Users of a field robot want to bolt equipment to its deck and shift it along without drilling. Two parallel rails, 230 mm apart, give them that; 400 are needed a year.

Each rail lies flat on the deck and is held from above by four M5 button-head screws, heads 9.5 mm across, at -159, -77, 81 and 163 mm from the rail's middle. The deck's edge is 36 mm from the rail's centreline. Equipment is held by common M5 nuts for a 6 mm slot: 11.5 mm wide, 4 mm deep under the lips, with a sprung ball below. The pair carries 100 N, and over rough ground a single nut may pull up with 300 N. Rain and mud reach the rails.

A slot of constant section over the whole length calls for an extruded profile, which then needs only sawing and drilling. 6063-T6 extrudes well with thin walls and resists weather.

The section is 34 x 16 mm. Its slot is 6.2 mm wide over a 12 mm channel, 5.2 mm deep, whose floor supports the nut's ball. The lips are 1.8 mm thick: 150 N on each, 2.9 mm from its root and over a nut 14 mm long, gives about 58 MPa, well below yield. Hollow chambers on both sides save weight.

At each fixing, a 10 mm bore from above lets the screw's head down onto the 3 mm base, out of the way of equipment on top. A nut centred on one of those four places bears on only about 6 mm of each lip's edge instead of 14 mm, so equipment should be fixed clear of them. The length of 350 mm leaves 12 and 16 mm beyond the end screws.

CAD program (CadQuery, mm):

```python
"""Rail."""

import cadquery as cq

CROSS_X = 120
RAIL_BOLT_X = (-41, 41)  # the screws, from the middle of each of the two cross members under the deck, which lie CROSS_X before and behind the rover's origin
RAIL_W = 34
RAIL_H = 16
RAIL_LENGTH = 350
RAIL_X = -2
RAIL_FLOOR, RAIL_LIP, RAIL_SLOT, RAIL_ROOM = 3, 1.8, 6.2, 12  # slot 6, for M5 slot nuts
RAIL_WEB = (7.5, 9)  # the slot's floor, on which the sprung nuts stand
RAIL_VOID = (7, 12)
RAIL_VOID_Y = 11.5
WIDE = {3: 4, 4: 5.2, 5: 6.2}  # where bends or welds lie between two screws

RAIL_BOLTS_X = [end * (CROSS_X + x) for end in (-1, 1) for x in RAIL_BOLT_X]


def rail_section():
    w, slot, room, lip = RAIL_W / 2, RAIL_SLOT / 2, RAIL_ROOM / 2, RAIL_H - RAIL_LIP
    half = [(w, 0), (w, RAIL_H - 1), (w - 1, RAIL_H), (slot, RAIL_H), (slot, lip), (room, lip), (room, RAIL_WEB[1])]
    return (
        cq.Workplane("YZ")
        .polyline(half + [(-y, z) for y, z in reversed(half)])
        .close()
        .pushPoints([(y, RAIL_H / 2) for y in (-RAIL_VOID_Y, RAIL_VOID_Y)])
        .rect(*RAIL_VOID)
        .pushPoints([(0, (RAIL_FLOOR + RAIL_WEB[0]) / 2)])
        .rect(RAIL_ROOM, RAIL_WEB[0] - RAIL_FLOOR)
    )


RAIL_HOLES, RAIL_HEAD_D = [(x - RAIL_X, 0) for x in RAIL_BOLTS_X], 10


def make_rail():
    return (
        rail_section()
        .extrude(RAIL_LENGTH / 2, both=True)
        .copyWorkplane(cq.Workplane("XY", origin=(0, 0, RAIL_H)))
        .pushPoints(RAIL_HOLES)
        .cboreHole(WIDE[5], RAIL_HEAD_D, RAIL_H - RAIL_FLOOR)
    )


result = make_rail()
```
